Under a shop robot's base plate, a rocker with a drive wheel and a caster swings on a pin. This part holds the pin's two bushes. Datum: the pin's axis, at the part's middle plane.
- The plate's flat underside lies 48 mm above the axis. It is 6 mm thick.
- Its holes centre on a point 10 mm ahead of the axis: four countersunk for M6, 20 mm across by 34 mm along the travel, and two reamed 6 mm, 20 mm apart across. One takes a dowel, the other a diamond pin with a collar 8 x 2 mm.
- Bushes: 20 mm outside, 14 mm long behind a flange 24 x 2 mm, for a 16 mm pin that lies across the travel.
- The rocker's face is 19.65 mm outboard of the middle plane.
- A swinging arm leaves 18 mm behind the axis.
- Load: 900 N on a bump, up to 30 mm outboard of the middle plane.
- 600 a year.

The pin must stay square to the travel, so one solid block carries both bushes in a single reamed 20 mm bore. I saw it from thicker aluminium flat bar and mill it to size: 35 mm wide, 50 long and 65 high. The width leaves 0.15 mm between bush flange and rocker, so I hold it to ±0.1 mm. Bar left as extruded can be 0.4 mm over, 0.2 on each side, and would jam the rocker. The load acts outboard, so the outer bush takes 900 x 40.5 / 21 = 1,740 N, or 1,740 / (16 x 14) = 7.8 MPa, which bronze stands in a slow swing.

The block sits 10 mm ahead of its bore. Its back is then 15 mm behind the axis, clear of the arm, with 5 mm of metal left behind the bushes and 7 below them.

Four M6 threads, 12 mm deep, take the screws from above. The two pin holes are reamed to 5.99 mm, so that the pins stay in the block when the plate comes off. One has a shallow counterbore for the diamond pin's collar. That pin sets only the angle, so the holes' spacing needn't be perfect.

The part in CadQuery (millimetres):

```python
"""Pivot block."""

import cadquery as cq

PITCH = {3: 0.5, 4: 0.7, 5: 0.8, 6: 1, 8: 1.25}
CORE = {3: 2.5, 4: 3.3, 5: 4.2, 6: 5, 8: 6.8}
BASE_Z = 123
WHEEL_D = 150
AXLE_Z = WHEEL_D / 2
DOWEL_SEAT = 5.99
DIAMOND_COLLAR, COLLAR_SEAT = (8, 2), (8.5, 2.2)  # the base plate traps its collar in this counterbore
PIVOT_BLOCK = (35, 50, 65)
PIVOT_OFFSET = 10  # the block stands this far ahead of its bore, clear of the swivelling caster
BUSH_D = 20


def blind_hole(x, d, depth):
    """The tool for a blind hole in the block's top, which ends in the drill's point."""
    return (
        cq.Workplane("XZ")
        .polyline([(0, 0), (d / 2, 0), (d / 2, -depth), (0, -depth - 0.3 * d)])
        .close()
        .revolve(360, (0, 0, 0), (0, 1, 0))
        .translate((x, -PIVOT_OFFSET, PIVOT_RISE))
    )


PIVOT_RISE = BASE_Z - AXLE_Z

# Blind threads are drilled three pitches deeper
block = (
    cq.Workplane("XY", origin=(0, -PIVOT_OFFSET, PIVOT_RISE))
    .rect(PIVOT_BLOCK[0], PIVOT_BLOCK[1])
    .extrude(-PIVOT_BLOCK[2])
    .rarray(20, 34, 2, 2)
    .hole(CORE[6], 12 + 3 * PITCH[6])
    .rarray(20, 34, 2, 2)
    .hole(6, 12)
)

collar_depth = COLLAR_SEAT[1] - 0.3 * (COLLAR_SEAT[0] - DIAMOND_COLLAR[0])
block = block.cut(blind_hole(10, COLLAR_SEAT[0], collar_depth))  # the collar's rim seats on the drill's cone
for x in (-10, 10):
    block = block.cut(blind_hole(x, DOWEL_SEAT, 12))

bore = cq.Workplane("YZ").circle(BUSH_D / 2).extrude(PIVOT_BLOCK[0], both=True)

result = block.cut(bore)
```
